A ring transformer of about 18 kg stands upright against the back of a case, held by one M10 bolt through its eye. This part spreads the bolt's force over the front.

Measure from the bolt's axis. The ring's eye is 64 across and rounds off to its flat face with R14.5. On that face lies a rubber pad, 88 to 144 across and 3.6 thick when pressed, which needs about 2 kN. The bolt's washer is 30 across, and the nut with washer is 14 high. Wiring passes in front, so the nut should hardly stand out. In the eye, a cast hub stops 12.4 behind the ring's front face; don't press on it.

Cooling air leaves the eye through your part. Four stick-on cable mounts, 19 square with corners of R1.5, sit in front at ±40, ±40. Stay within 150 across. 3,000 a year.

Sinking the nut into the eye makes this a dish, pressed from 2.5 mm DC01 and zinc plated. A cone is also far stiffer than a flat disc of the same sheet.

The floor is 34 across, for the 30 washer, and lies 13 deep, so the nut ends about level with the rim and only the bolt's end stands out, by 10. Its back reaches 9.4 into the eye and stops 3 short of the hub, so all the force goes through the pad.

The cable mounts set the flat rim. Their corners lie between radii of about 43.7 and 69.4, so the cone ends at 84 across and the rim at 140.

Ten slots of 18 x 8 in the cone pass the air, 1,300 mm² in all. Between them 151 - 76 = 75 mm of sheet remains at the narrowest, near radius 24. The 2 kN gives it 2,000/(75 x 2.5) = 11 MPa in shear, before bending. The bolt's hole is 11.

CAD program (CadQuery, mm):

```python
"""Clamp dish. The bolt's axis is z; the rim's front face lies on z = 0, and z points into the eye."""

import cadquery as cq

CLEAR_M10 = 11
DISH_D = 140
DISH_CONE_D = 84
DISH_FLOOR_D = 34
DISH_DEPTH = 13
DISH_T, DISH_BEND_R = 2.5, 5
DISH_SLOTS, DISH_SLOT_L, DISH_SLOT_W, DISH_SLOT_AT = 10, 18, 8, 30


def shifted(points, by):
    """The line through the points, moved to its left."""
    ways = [(cq.Vector(b) - cq.Vector(a)).normalized() for a, b in zip(points, points[1:])]
    lefts = [cq.Vector(-w.y, w.x) for w in (ways[0], *ways, ways[-1])]
    moved = [cq.Vector(p) + (a + b) * (by / (1 + a.dot(b))) for p, a, b in zip(points, lefts, lefts[1:])]
    return [(p.x, p.y) for p in moved]


def folded(points, thickness, radii):
    """Section of a folded sheet: one face runs through the points, the metal lies to its left; radii are inside."""
    other = shifted(points, thickness)
    section = cq.Sketch().polygon([*points, *reversed(other), points[0]])
    for k, radius in enumerate(radii, 1):
        before, corner, after = (cq.Vector(p) for p in points[k - 1 : k + 2])
        turns_left = (corner - before).cross(after - corner).z > 0
        for (x, y), outside in ((points[k], turns_left), (other[k], not turns_left)):
            section = (
                section.reset()
                .vertices(cq.selectors.NearestToPointSelector((x, y, 0)))
                .fillet(radius + thickness * outside)
            )
    return section.reset()


DISH_LINE = [(CLEAR_M10 / 2, DISH_DEPTH), (DISH_FLOOR_D / 2, DISH_DEPTH), (DISH_CONE_D / 2, 0)]
across = DISH_D

dish = (
    cq.Workplane("XZ")
    .placeSketch(folded([*DISH_LINE, (across / 2, 0)], DISH_T, [DISH_BEND_R] * 2))
    .revolve(360, (0, 0, 0), (0, 1, 0))
)
slots = (
    cq.Workplane("XY")
    .polarArray(DISH_SLOT_AT, 0, 360, DISH_SLOTS)
    .slot2D(DISH_SLOT_L, DISH_SLOT_W)
    .extrude(DISH_DEPTH + DISH_T)
)

result = dish.cut(slots)
```
